Under a handheld robot's hinge there is a gap through which gear dust could fall on a puncture site and splashes could get in. A strip must close it while the hinge drum swings 40 degrees. The drum's track has a radius of 10.5 mm and lies in a window 26.1 mm wide. The body holds the strip in a straight glue slot, parallel to the line that touches the drum. The slot starts 9.8 mm from the touching point and ends at 14.5 mm. It is set so that the strip is pushed 0.6 mm aside by the drum. The strip should press with 1 to 3 N, so that it seals without loading the small hinge motor. It is wiped with disinfectant. Yearly need: 12.

A springy film does this without a separate spring or hinge. Polyester (PET) stays springy, slides well on plastic and bears wiping, and a laser cuts it from sheet with no tool.

Thickness decides the pressure. At 0.5 mm thick and 25.8 mm wide, bent 0.6 mm over the free 9.8 mm, the film presses with 3 × 4000 × 0.27 × 0.6/9.8³ = 2 N. At 0.25 mm it would press with an eighth of that and lift off easily.

The strip is 16 mm long: 14.5 mm to the slot's end, and 1.5 mm past the touching line, so the drum never rides on a cut edge. The width leaves 0.15 mm a side in the window. The corners are rounded by 0.5 mm.

CAD program (build123d, mm):

```python
"""Lower wiper. Shuts the gear's window toward the skin, and keeps its wear dust in"""

from build123d import *

BARREL_R = 12.5
DRUM_R = 10.5
WIPER_W = 25.8
WIPERS = {"lower": (DRUM_R, 256, 1, 0.5, 0.6, 1.5, 14.5), "upper": (BARREL_R, 106, -1, 0.25, 0.3, 1.2, 9)}
which = "lower"

thick, _, tip, root = WIPERS[which][3:]
with BuildPart() as film:
    with BuildSketch():
        with Locations(((root - tip) / 2, 0)):
            RectangleRounded(root + tip, WIPER_W, 0.5)
    extrude(amount=thick)

result = film.part
```
